A robot arm's shoulder needs a disc that tells an optical read head where the joint stands. It also holds a bearing in the arm. Distances run along the shoulder axis from the bearing's outer face, away from the arm.
- The bearing's outer ring, 65 across, stands 1.2 mm out of the arm's end face. It is pressed and bonded into the arm, with no shoulder behind it. The disc must press on that ring alone; the inner ring reaches radius 27.4.
- The arm has four pilot holes for 2.9 mm screws on a 74 circle.
- A fixed barrel, 54.5 across, passes through the middle.
- The read head is a fork with a 3 mm gap, centred at 11.25, which reaches in to radius 49; the gap ends at radius 56.5. Two light slits, 0.6 wide and 5 apart, look through at radius 52.
- The two signals must be a quarter period apart, and a short move must reveal the absolute angle.
- Travel is 270° at 70°/s. Yearly need: 100.

Two slits 5 mm apart at radius 52 span 5.5°. With 180 slots the pitch is 2°, so they stand 2.75 pitches apart, which gives the quarter period. Slots and bars are both about 0.9 mm wide. The slots are 2.6 or 0.6 mm long, in the order of a shift register, so that a run of ten identifies the angle. The short ones are at the limit of sintering, and homing by them needs a trial.

The disc is sintered flat in PA12, which gives the crispest openings. Its web is 1.5 mm thick and leaves 0.75 mm on each side in the fork. A thicker flange backs it up to radius 47.5, 1.5 mm short of the head.

The hub has a 60 mm bore, which clears the barrel and the inner ring. Its pilot is bored to 64.9, true to the slots, because an offset of 0.05 mm would read as 0.055°. Four sunk screws clamp the bearing: the pilot is 1.1 mm deep and the ring stands out 1.2, so the hub stops 0.1 mm short of the arm's face and presses on the ring alone. With a pilot 1.2 mm deep it would land on the arm's face too, and might leave the ring free. The screws are tightened only once the ring's bond in the arm has set, or the balls would take the push.

The model, in CadQuery:

```python
"""Shoulder code disc. Code disc of the shoulder; its hub is centred on the outer ring of the rear bearing, and holds it in the arm body.
The bearing's outer face lies at z = 63, and the brief's distances run from there toward -z."""

import math
import cadquery as cq

LEAD_IN = 0.5
LARGE_PRESS = 0.1  # of outer rings from 42 up; warm nylon grows away from them, so they are also bonded with wicking retaining compound
MAIN_BEARING = (50, 65, 7)
REAR_SEAT = -59
ARM_MOTOR_FACE = 122
SLIT_SPACING = 5
SHOULDER_CODE = (180, round(SLIT_SPACING / 2 / math.tan(math.pi * 2.75 / 180), 1), 51.75)
DISC_WEB = 1.5
DISC_RIM = 2.2
DISC_PILOT = 1.1  # depth; the ring stands 1.2 out of the arm, so the hub stops 0.1 short of the arm's face and clamps the ring
SLOT_SHARE = 0.48
SLOT_LENGTHS = (0.6, 2.6)
HEAD_FRONT = -3
SHOULDER_DISC_CIRCLE = 74
DRUM_FLANGE_D = 82


def housing_bore(size):
    """The diameter of a nylon seat round a bearing."""
    return size[1] - LARGE_PRESS


def slot_lengths(slots):
    """A short slot crops the beam, and passes two thirds of a long one's light. They follow a shift register's sequence:
    any ten in a row tell where the joint stands, which homes it"""
    bits = [1] + [0] * 7
    while len(bits) < slots:
        bits.append(sum(bits[-tap] for tap in (8, 6, 5, 4)) % 2)
    return [SLOT_LENGTHS[bit] for bit in bits]


def slotted_web(code, bore_d):
    """The web of a code disc with its ring of slots."""
    slots, radius, plane = code
    width = round(SLOT_SHARE * 2 * math.pi * radius / slots, 1)
    lengths = slot_lengths(slots)
    web = (
        cq.Workplane("XY", origin=(0, 0, plane - DISC_WEB / 2))
        .circle(radius + DISC_RIM)
        .circle(bore_d / 2)
    )
    for length in SLOT_LENGTHS:
        places = [
            cq.Location((0, 0, 0), (0, 0, 1), 360 * k / slots) * cq.Location((radius, 0, 0))
            for k in range(slots)
            if lengths[k] == length
        ]
        web = web.pushPoints(places).rect(length, width)
    return web.extrude(DISC_WEB)


low, high, rib = SHOULDER_CODE[2] - DISC_WEB / 2, ARM_MOTOR_FACE + REAR_SEAT, SHOULDER_CODE[1] + HEAD_FRONT - 1.5
rim = high + DISC_PILOT
seat_r = housing_bore(MAIN_BEARING) / 2

disc = (
    cq.Workplane("XZ")
    .polyline([
        (30, low),
        (rib, low),
        (rib, low + 2.5),
        (DRUM_FLANGE_D / 2, low + 4),
        (DRUM_FLANGE_D / 2, rim),
        (seat_r + LEAD_IN, rim),
        (seat_r, rim - LEAD_IN),
        (seat_r, high),
        (30, high),
    ])
    .close()
    .revolve(360, (0, 0), (0, 1))
    .faces("<Z")
    .workplane(origin=(0, 0, low))
    .polarArray(SHOULDER_DISC_CIRCLE / 2, 45, 360, 4)
    .cboreHole(3.2, 6, high - 5 - low)
)

result = disc.union(slotted_web(SHOULDER_CODE, DRUM_FLANGE_D - 1))
```
